A thumb-operated piece frees the lock of a folding aircraft arm by moving a 3 mm upright cross pin. It slides in a 6 mm bore that runs inward from the edge of a flange. From that edge, the pin's axis rests 10.5 mm deep, is pushed 4 mm deeper to unlock, and may move 1.2 mm outward as the lock wears. A wire passage begins 17.5 mm deep, and nothing may enter it. A return spring, 8 mm outside and 6.4 mm inside, stands on the edge and is 12 mm long at rest; it pushes with up to 16 N. The pin goes in from above after this piece is in place. Spray and rinsing water reach it; 1,200 a year.

With only 16 N to carry, wear and corrosion matter more than strength. I turn it from 303 stainless bar, which cuts freely, then slot, cross-drill and passivate it.

The stem is 5.95 mm for the 6 mm bore. A button 8.5 mm across and 3 mm thick holds the 8 mm spring and takes the thumb. From its underside the stem is 25.1 mm long: 12 mm of spring, 10.5 mm to the pin and 2.6 mm of tail. Fully pressed, the tail's end is 17.1 mm deep, 0.4 mm short of the wire passage, and 1.1 mm of metal remains beyond the hole. A tail of 2.9 mm would leave a gap of only 0.1 mm, which is too small: ordinary machining tolerances can use it up and let the tail into the passage.

The pin can only enter if the hole stands upright. A driver slot in the button runs parallel to it, so the fitter can see and turn it. A countersink to 4 mm guides the pin in. The slot looks the same after half a turn, so a single countersink could end up underneath; both ends of the hole therefore have one, and either may face up.

CAD program (build123d, mm):

```python
"""Lock plunger. z = 0 is the tail's end, +z points out to the button, and y is upright: the pin may enter at either end.

FLANGE_TIP (the flange's edge) and LOCK[1] (the pin at rest) are measured from the axis of the arm's tube.
"""

from build123d import *

LEAD_IN = 0.5
FLANGE_T = 9
FLANGE_TIP = 29
LOCK = (-FLANGE_T / 2, 18.5)
CROSS_PIN_D = 3
PLUNGER_D = 5.95
PLUNGER_TAIL = 2.6  # fully pressed, it ends 0.4 mm short of the wire passage
BUTTON_D = 8.5
BUTTON_H = 3
BUTTON_SLOT, PIN_SINK = (1.5, 1), 4  # a driver in the slot turns the cross hole upright
SPRING_FITTED = 12
HIGH = (Align.CENTER, Align.CENTER, Align.MAX)
NORTH, SOUTH = (0, 1, 0), (0, -1, 0)


def facing(point, way):
    """A place whose z points that way."""
    return Plane(origin=point, z_dir=way).location


PLUNGER_L = FLANGE_TIP + SPRING_FITTED - LOCK[1] + PLUNGER_TAIL


def rod(diameter, start, way, length, mode=Mode.ADD):
    """A cylinder from a point, added to the part in hand."""
    add(facing(start, way) * Solid.make_cylinder(diameter / 2, length), mode=mode)


def drill(diameter, start, way, depth):
    rod(diameter, start, way, depth, Mode.SUBTRACT)


def lead_in(diameter, start, way, width=LEAD_IN):
    add(facing(start, way) * Solid.make_cone(diameter / 2 + width, diameter / 2, width), mode=Mode.SUBTRACT)


def turned(*profile):
    """A solid of revolution about z through the points (radius, z)."""
    with BuildPart() as part:
        with BuildSketch(Plane.XZ):
            Polygon(*profile, align=None)
        revolve(axis=Axis.Z)
    return part.part


r, head = PLUNGER_D / 2, BUTTON_D / 2
blank = turned((0, 0), (r - LEAD_IN, 0), (r, LEAD_IN), (r, PLUNGER_L), (head, PLUNGER_L),
               (head, PLUNGER_L + BUTTON_H - LEAD_IN), (head - LEAD_IN, PLUNGER_L + BUTTON_H), (0, PLUNGER_L + BUTTON_H))
with BuildPart() as plunger:
    add(blank)
    drill(CROSS_PIN_D, (0, -BUTTON_D, PLUNGER_TAIL), NORTH, 2 * BUTTON_D)
    for side, way in ((-1, NORTH), (1, SOUTH)):  # the slot looks the same after half a turn, so either end may face up
        lead_in(CROSS_PIN_D, (0, side * r, PLUNGER_TAIL), way, (PIN_SINK - CROSS_PIN_D) / 2)
    with Locations((0, 0, PLUNGER_L + BUTTON_H)):
        Box(BUTTON_SLOT[0], BUTTON_D, BUTTON_SLOT[1], align=HIGH, mode=Mode.SUBTRACT)

result = plunger.part
```
